A beam along the rear of the right outer wing panel carries the flap's and aileron's hinges. Sizes in mm; x forward, z up, y as distance from the aircraft's centreline.

- Panel from y 1,215 to 3,245.
- Inner faces of the plastic skins: lower at z 751.5; upper at z 799.9 at x -175, falling to 795.2 at x -193. The skins end at x -200.
- Plywood ribs end against the beam's front face at x -175.
- Hinge line at x -215, z 770. The surfaces' round noses reach forward to x -195.
- M5 eye bolts with 12 mm collars, nuts in front, at y 1,235, 1,825, 2,210, 2,250, 2,729 and 3,225.
- Worst load at a hinge: 0.3 kN fore and aft, 0.1 kN up or down.
- Both skins are bonded to the beam.
- 20 a year; the rest of the wing can use the same section.

The beam has two jobs: to give the eye bolts a firm wall, and to close the wing's box between the skins. A channel open to the rear does both. Its upper flange has to slope with the skin, which no stock channel does. The same section serves the whole wing, so an extrusion die pays, in 6063-T6. This piece is then only sawn to 2,030 mm and drilled.

The web is 3 mm thick and stands at x -175, where the ribs end. Each eye bolt has a 5.1 mm hole, and its collar is drawn flat against the web, so the collar takes the bending and the thread only pulls.

The flanges are 2 mm thick and reach back to x -193. That gives each skin an 18 mm strip to bond to, with 0.1 mm left for adhesive, and stays clear of the surfaces' noses. The channel is about 48 mm high at the web.

The part in CadQuery (millimetres):

```python
"""Right hinge spar."""

import cadquery as cq

GLUE = 0.1
PLATE = 3
WING_LE = 300
CHORD = 635
WING_Z = 750
WING_NOSE_Z = 781
WING_TE_Z = 752
SKIN = 1.5
JOINT_Y, PANEL_L = 1215, 2030
WEB_X, WEB, FLANGE_END = -175, 3, -193  # the channel that carries the hinges
HINGE_RIB = 30
EYE_HOLE = 5.1
WING_HINGE = (-215, 770)
WING_SURFACE_L = 1005
WING_SURFACES = {"outer flap": (1722.5, 1848), "aileron": (2737.5, 2752)}
BALL_W = 10


def solve(rising, low, high):
    """Where a rising function passes zero."""
    for _ in range(50):
        middle = (low + high) / 2
        low, high = (middle, high) if rising(middle) < 0 else (low, middle)
    return low


def naca(s):
    """Half the thickness at s of the chord, for a thickness of 1."""
    return 5 * (0.2969 * s ** 0.5 - 0.126 * s - 0.3516 * s ** 2 + 0.2843 * s ** 3 - 0.1015 * s ** 4)


def wing_top(t):
    s = t * t
    camber = 0.04 * (1 - ((s - 0.4) / (0.4 if s < 0.4 else 0.6)) ** 2)
    return cq.Vector(WING_LE - s * CHORD, WING_NOSE_Z + (WING_TE_Z - WING_NOSE_Z) * s + CHORD * (camber + 0.15 * naca(s)))


def beside(curve, t, distance):
    """The point that lies this far to the left of a flat curve."""
    way = (curve(t + 1e-4) - curve(t - 1e-4)).normalized()
    return curve(t) + cq.Vector(-way.y, way.x) * distance


def wing_height(x, inset=0):
    return beside(wing_top, solve(lambda t: x - beside(wing_top, t, inset).x, 0.01, 1), inset).y


def surface_hinges(length, link):
    """Hinges along a surface: one at each end, and one beside the horn. link: its pushrod's plane, the servo at lower values."""
    return [HINGE_RIB / 2 - length / 2, link - BALL_W / 2 - PLATE - HINGE_RIB / 2, length / 2 - HINGE_RIB / 2]


def wing_hinges(name):
    middle, link = WING_SURFACES[name]
    return [middle + y for y in surface_hinges(WING_SURFACE_L, link - middle)]


def channel_outline():
    low, web = WING_Z + SKIN + GLUE, WEB_X - WEB
    high = {x: round(wing_height(x, SKIN + GLUE), 1) for x in (WEB_X, web, FLANGE_END)}
    return [(WEB_X, low), (WEB_X, high[WEB_X]), (FLANGE_END, high[FLANGE_END]), (FLANGE_END, high[FLANGE_END] - 2), (web, high[web] - 2),
            (web, low + 2), (FLANGE_END, low + 2), (FLANGE_END, low)]


channel_holes = [(-y, WING_HINGE[1]) for y in wing_hinges("outer flap") + wing_hinges("aileron")]

holes = (
    cq.Workplane("YZ", origin=(WEB_X, 0, 0))
    .pushPoints(channel_holes)
    .circle(EYE_HOLE / 2)
    .extrude(WEB + 1, both=True)
)

channel = (
    cq.Workplane("XZ", origin=(0, -JOINT_Y, 0))
    .polyline(channel_outline())
    .close()
    .extrude(PANEL_L)
    .cut(holes)
)

result = channel
```
